Needed: the front end of a drone's right arm (right as seen from ahead of the nose), which carries one propeller motor. 60 a year. Positions are in mm from the floor under the aircraft's centre, x outboard, y aft, z up.

- The motor's axis is at (300, -202). Its base, 36 mm across, stands on a 2 mm insulating disc of the same size, whose top is at z = 219.5. The 42 mm bell turns from z = 226 upward.
- Four M3 screws on a 25 mm circle come from below, in aluminium sleeves 5 mm across with 7 mm collars under the heads.
- Three 1.8 mm leads leave the base 14 mm from the axis, midway between two of the screws. Their plug needs a 14 mm hole, and they continue inside the arm.
- The arm is a bonded pair of 0.5 mm aluminium skins. It ends at y = -77 as an oval from x = 337 to 361 and z = 196 to 218. The lower skin's sides nest inside the upper one's, 0.65 mm further in on each side, and each skin has a 4.3 mm peg hole at (350.5, -68.8).
- The motor lifts with 12 N and gets warm in 40 °C air.

I read this as a curved hollow beam with a motor seat on its end, light because it sits at the tip of a long arm. Sintered PA12 gives the closed curve without a tool. It is built cup up, and the powder leaves through the sleeve and the well.

The walls are 0.9 mm. At the joint the motor's 12 N acts about 125 mm away, so 1.5 N m bends a nylon oval of roughly 22 x 20 mm: about 6 MPa. The sleeve reaches some 33 mm into the arm, with one 4 mm peg above and one below to place the skins and lock the glue.

The well is 44 mm inside, and its 49 mm collar ends 3 mm below the turning bell. Its floor can be as thin as 1.5 mm because the metal sleeves take the screws' clamp. Holes through the underside let a driver reach the heads. A keyhole in the floor passes the plug, and then the leads slide into its slot.

The model, in CadQuery:

```python
"""Right arm tip."""

import math

import cadquery as cq

PLATE = 2  # the insulating disc under the motor, and the floor plate in the aircraft's body
BOND = 0.15
EDGE = 0.4
ROTOR_X, ROTOR_Y = 300, 202
MOTOR_PCD = 25
SEAT_Z = 219.5  # top of the insulating disc, on which the motor stands
WELL_D, WELL_RIM_Z, WELL_FLOOR = 44, 223, 1.5
WELL_COLLAR = 49  # the raised ring round a front motor
LIMITER_D = 5
LIMITER_HEAD = (7, 0.8)
KEYHOLE, KEYHOLE_R = (14, 10, 20), 3.2  # under a motor: the hole for its plug, width and reach of the slot for its leads
LEAD_ANGLE = 66  # where the front motor's leads point, right side
ARM = [(44, 40, 20, 134, 186, 207, 228, 2.6), (82, 71, 69, 136, 190, 207, 224, 2.6), (126, 113, 110, 145, 196, 207, 218, 2.3),
       (186, 139, 168, 165, 197, 207, 217, 2.3), (239, 156, 224, 188, 196, 207, 218, 2.3), (268, 165, 273, 220, 194, 207, 220, 3),
       (285, 162, 301, 238, 193, 207, 221, 3.6), (298, 155, 332, 217, 193, 207, 221, 3.6), (311, 135, 346, 167, 195, 207, 219, 2.6),
       (332, 89, 363, 100, 197, 207, 217, 2.2), (349, 14, 369, 17, 197, 207, 217, 2.2), (343, -65, 364, -65, 197, 207, 217, 2.2),
       (322, -120, 355, -120, 195, 207, 219, 2.3), (293, -165, 343, -165, 193, 207, 221, 2.5), (268, -198, 333, -198, 190, 207, 222, 2.6),
       (275, -222, 324, -222, 192, 207, 221, 2.6), (286, -230, 311, -230, 200, 207, 215, 2.4), (296, -230, 301, -230, 205, 207, 209, 2.2)]
SHEET, TIP_WALL, LAP_GAP = 0.5, 0.9, 0.2  # the half shells; the front end; the glue line of the sleeves in the shells
NEST = SHEET + BOND  # the inner shell is narrower by this on each side
TIP_JOINT = 41  # the section at which the front end is bonded into the shells
TIP_LAP = 2  # the front end's sleeve is so many sections long
PEG_D, PEGS = 4, [(TIP_JOINT - 1, 0)]  # on the sleeve, flush in both shells: after which section, how far off the keel
ROOT_H = 24
FLOOR_Z = 193
FLOOR_TOP = FLOOR_Z + PLATE
ROOT_Z = FLOOR_TOP + ROOT_H / 2


def polar(r, angle, x=0, y=0):
    return (x + r * math.cos(math.radians(angle)), y + r * math.sin(math.radians(angle)))


def circle_of(d, turn=0, x=0, y=0):
    """Four holes on a pitch circle."""
    return [polar(d / 2, turn + 45 + 90 * k, x, y) for k in range(4)]


def at_z(z):
    return cq.Workplane("XY", origin=(0, 0, z))


def turned(origin, section):
    """A round body from its half section, upright about the origin."""
    return cq.Workplane("XZ", origin=origin).polyline(section).close().revolve(360, (0, 0), (0, 1))


def bore(mouth, d, depth, above=0.01):
    """A round seat with its lead-in, sunk under a plane and cleared for some way above it."""
    r = d / 2
    return turned(mouth, [(0, above), (r + EDGE + above, above), (r, -EDGE), (r, -depth), (0, -depth)])


def faired(rows, steps):
    """Rows along the smooth curve that the given rows control, so many steps to a span."""
    spans = len(rows) - 3
    knots = [0, 0, 0, *range(spans + 1), spans, spans, spans]
    out = []
    for i in range(spans * steps + 1):
        t = i / steps
        k = min(int(t), spans - 1)
        near = list(rows[k:k + 4])
        for level in (1, 2, 3):
            for j in range(3, level - 1, -1):
                share = (t - knots[k + j]) / (knots[k + j + 4 - level] - knots[k + j])
                near[j] = tuple(u + share * (v - u) for u, v in zip(near[j - 1], near[j]))
        out.append(near[3])
    return out


def ring(row, count=28):
    """Points at even steps round the upright section of a row, from its keel."""
    ax, ay, bx, by, low, mid, high, full = row
    fine = []
    for k in range(361):
        across, up = math.sin(math.radians(k)), -math.cos(math.radians(k))
        grow = (abs(across) ** full + abs(up) ** full) ** (-1 / full)
        share = (1 + across * grow) / 2
        fine.append((ax + (bx - ax) * share, ay + (by - ay) * share, mid + up * grow * (high - mid if up > 0 else mid - low)))
    run = [0]
    for p, q in zip(fine, fine[1:]):
        run.append(run[-1] + math.dist(p, q))
    points, i = [], 0
    for k in range(count):
        s = run[-1] * k / count
        while run[i + 1] <= s:
            i += 1
        start, end = cq.Vector(fine[i]), cq.Vector(fine[i + 1])
        points.append(start + (end - start) * ((s - run[i]) / (run[i + 1] - run[i])))
    return points


def lofted(rings):
    """A smooth solid through closed rings of points, each drawn as two tangent halves."""
    wires = []
    for r in rings:
        half = len(r) // 2
        low, high = ((r[k + 1] - r[k - 1]) * (2 / 3) - (r[k + 2] - r[k - 2]) * (1 / 12) for k in (0, half))
        rising = cq.Edge.makeSpline(r[:half + 1], [low, high], parameters=list(range(half + 1)), scale=False)
        falling = cq.Edge.makeSpline(r[half:] + r[:1], [high * 0.5, low * 0.5], parameters=list(range(0, len(r) + 1, 2)), scale=False)
        wires.append(cq.Wire.assembleEdges([rising, falling]))
    return cq.Workplane(obj=cq.Solid.makeLoft(wires))


def skin(rows, depth=0.0, first=0, last=None):
    """The solid through rows first to last, its surface moved in by depth."""
    grid = [ring(r) for r in rows]
    last = len(rows) - 1 if last is None else last
    rings = []
    for i in range(first, last + 1):
        before, here, after = grid[max(i - 1, 0)], grid[i], grid[min(i + 1, len(grid) - 1)]
        inward = [(here[(j + 1) % len(here)] - here[j - 1]).cross(before[j] - after[j]).normalized() for j in range(len(here))]
        if i in (first, last):  # the ends stay flat
            ahead = cq.Vector(rows[i][1] - rows[i][3], rows[i][2] - rows[i][0], 0).normalized()
            lean = sum(n.dot(ahead) for n in inward) / len(inward)
            inward = [n + ahead * (lean * (abs(lean) > 0.7) - n.dot(ahead)) for n in inward]
        rings.append([p + n * depth for p, n in zip(here, inward)])
    return lofted(rings)


ARM_ROWS = faired(ARM, 4)


def keyhole(plane, depth):
    """A motor's plug goes down through the hole, and its leads slide into the slot along x."""
    d, wide, reach = KEYHOLE
    slot = cq.Workplane(plane).center(reach / 2, 0).rect(reach, wide).extrude(-depth).edges("|Z").fillet(KEYHOLE_R)
    return cq.Workplane(plane).circle(d / 2).extrude(-depth).union(slot)


def arm_section(row):
    """The upright plane of one of the arm's sections; it looks along the arm, away from the aircraft's body."""
    ax, ay, bx, by, *_ = ARM_ROWS[row]
    return cq.Plane((ax, ay, ROOT_Z), (bx - ax, by - ay, 0), (by - ay, ax - bx, 0))


def arm_skin(depth=0.0):
    """From inside the aircraft's body to just past the front joint."""
    return skin(ARM_ROWS, depth, 0, TIP_JOINT + 1)


def in_arm(row, lane):
    """A place in the right arm: lane beside its middle."""
    ax, ay, bx, by, *_ = ARM_ROWS[row]
    wide = math.dist((ax, ay), (bx, by))
    share = (wide / 2 + lane) / wide
    return (ax + (bx - ax) * share, ay + (by - ay) * share, ROOT_Z)


PEGS_AT = [((cq.Vector(in_arm(row, lane)) + cq.Vector(in_arm(row + 1, lane))) * 0.5).toTuple()[:2] for row, lane in PEGS]


def narrowed(by):
    """The arm's rows with both edges moved in, square to their run."""
    rows = []
    for before, row, after in zip([ARM_ROWS[0], *ARM_ROWS], ARM_ROWS, [*ARM_ROWS[1:], ARM_ROWS[-1]]):
        across = (cq.Vector(row[2:4]) - cq.Vector(row[:2])).normalized()
        slants = [max(across.cross((cq.Vector(after[k:k + 2]) - cq.Vector(before[k:k + 2])).normalized()).Length, 0.5) for k in (0, 2)]
        a, b = cq.Vector(row[:2]) + across * (by / slants[0]), cq.Vector(row[2:4]) - across * (by / slants[1])
        rows.append((a.x, a.y, b.x, b.y, *row[4:]))
    return rows


NESTED_ROWS = narrowed(NEST)


def pegs(places):
    """Studs on a sleeve's top and bottom: they place both shells and lock the sleeve between them."""
    studs = cq.Workplane("XY")
    arm = arm_skin().val()
    for x, y in places:
        line = cq.Edge.makeLine(cq.Vector(x, y, ROOT_Z), cq.Vector(x, y, ROOT_Z + 50))
        top = max(v.Z for v in line.intersect(arm).Vertices()) - ROOT_Z - BOND
        for way in (-1, 1):
            stud = at_z(ROOT_Z + way * top).pushPoints([(x, y)]).circle(PEG_D / 2).extrude(-way * (SHEET + LAP_GAP + TIP_WALL / 3))
            studs = studs.add(stud)
    return studs


def right_tip():
    """The arm's front end with its motor well, and the sleeve that is bonded and pegged between the shells."""
    x, y, turn = ROTOR_X, -ROTOR_Y, LEAD_ANGLE
    seat, r = SEAT_Z - PLATE, WELL_COLLAR / 2
    floor = seat - WELL_FLOOR
    collar = [(0, floor), (r - 2, floor), (r - TIP_WALL, floor - 2), (r, floor - 2), (r, WELL_RIM_Z - 2), (r - 0.5, WELL_RIM_Z - 0.6), (r - 1.2, WELL_RIM_Z), (0, WELL_RIM_Z)]
    limiters = circle_of(MOTOR_PCD, turn, x, y)

    ahead = cq.Workplane(arm_section(TIP_JOINT)).workplane(offset=4).rect(400, 400).extrude(400)
    room = (
        skin(ARM_ROWS, TIP_WALL, TIP_JOINT - 1)
        .intersect(ahead)
        .union(skin(NESTED_ROWS, SHEET + LAP_GAP + TIP_WALL, TIP_JOINT - TIP_LAP - 1, TIP_JOINT + 2))
    )
    tip = (
        skin(ARM_ROWS, 0, TIP_JOINT)
        .union(skin(NESTED_ROWS, SHEET + LAP_GAP, TIP_JOINT - TIP_LAP, TIP_JOINT + 1))
        .cut(room)
    )
    for stud in pegs(PEGS_AT).vals():
        tip = tip.union(cq.Workplane(obj=stud))
    return (
        tip.union(turned((x, y, 0), collar))
        .cut(bore((x, y, WELL_RIM_Z), WELL_D, WELL_RIM_Z - seat, 2))
        .cut(keyhole(cq.Plane((x, y, seat), (*polar(1, turn), 0), (0, 0, 1)), WELL_FLOOR + 1))
        .cut(at_z(seat).pushPoints(limiters).circle(LIMITER_D / 2 + BOND).extrude(-WELL_FLOOR))
        .cut(at_z(floor).pushPoints(limiters).circle((LIMITER_HEAD[0] + 0.6) / 2).extrude(-30))
    )


result = right_tip()
```
